Casters with an M12 stem, 20 mm long, have to be fitted to the open lower ends of a hospital cabinet's legs. Each leg is a mild-steel tube, 25 mm square outside and 21 mm inside, and ends 4 mm above the caster's seat; the joint carries up to 1.1 kN upward and 75 N sideways at the wheel, 110 mm below that seat and, as the wheel trails, 24 mm off the stem's axis. Casters wear out and are changed by the hospital, and the yearly need is 800 of these parts.

A 2 mm tube wall cannot hold an M12 thread, so a solid plug is welded into the leg's end. S235 bar welds readily to the tube.

The flange is 36 mm across and 4 mm thick, which fills the height between leg and seat. It stands out past the tube all round, by 5.5 mm at the flats and about 1.6 mm at the rounded corners, to give the weld a ledge. The wheel's load passes from the flange straight into the tube's end.

A 20.6 mm spigot enters the 21 mm opening and centres the plug. It runs to 24 mm from the seat, with its end bevelled to find the tube.

The M12 thread goes right through those 24 mm, so the 20 mm stem is held over its whole length. The side load bends the joint by 75 × 110 = 8.3 N m and the upward load, through the wheel's trail, by 1100 × 24 = 26.4 N m: 35 N m when both act the same way. The two halves of the thread take that as a couple, 13.3 mm apart, of 35 / 0.0133 = 2.6 kN each. On 12 × 10 mm this is 22 MPa on average, which S235 bears easily, and the thread survives repeated changes.

Everything is round and is turned from bar, spigot first, then flange and thread.

CAD program (build123d, mm):

```python
"""Leg plug. Takes the caster's M12 stem."""

import math
from build123d import *

TUBE, TUBE_WALL, PLUG_T = 25, 2, 4
LEG_PLUG_D = 36


def outline(*points):
    """A closed sketch through (u, v) or (u, v, corner radius)."""
    turns = []
    for k, point in enumerate(points):
        here, r = Vector(point[:2]), point[2] if len(point) > 2 else 0
        a, b = ((Vector(points[i % len(points)][:2]) - here).normalized() for i in (k - 1, k + 1))
        half = math.radians(a.get_angle(b)) / 2
        turns.append((here + a * (r / math.tan(half)), r and here + (a + b).normalized() * (r / math.sin(half) - r), here + b * (r / math.tan(half))))
    with BuildSketch() as sketch:
        with BuildLine():
            for (start, middle, end), following in zip(turns, turns[1:] + turns[:1]):
                if (end - start).length > 1e-6:
                    ThreePointArc(start, middle, end)
                if (following[0] - end).length > 1e-6:
                    Line(end, following[0])
        make_face()
    return sketch.sketch


def turned(*points, mode=Mode.ADD):
    """Revolves a profile of (radius, z) about z."""
    revolve(Plane.XZ * outline(*points), Axis.Z, mode=mode)


thread = 12
flange = LEG_PLUG_D

r = TUBE / 2 - TUBE_WALL - 0.2
with BuildPart() as part:
    turned((thread / 2, 0), (flange / 2 - 0.5, 0), (flange / 2, 0.5), (flange / 2, PLUG_T), (r, PLUG_T), (r, 23), (r - 1, 24), (thread / 2, 24))

result = part.part
```
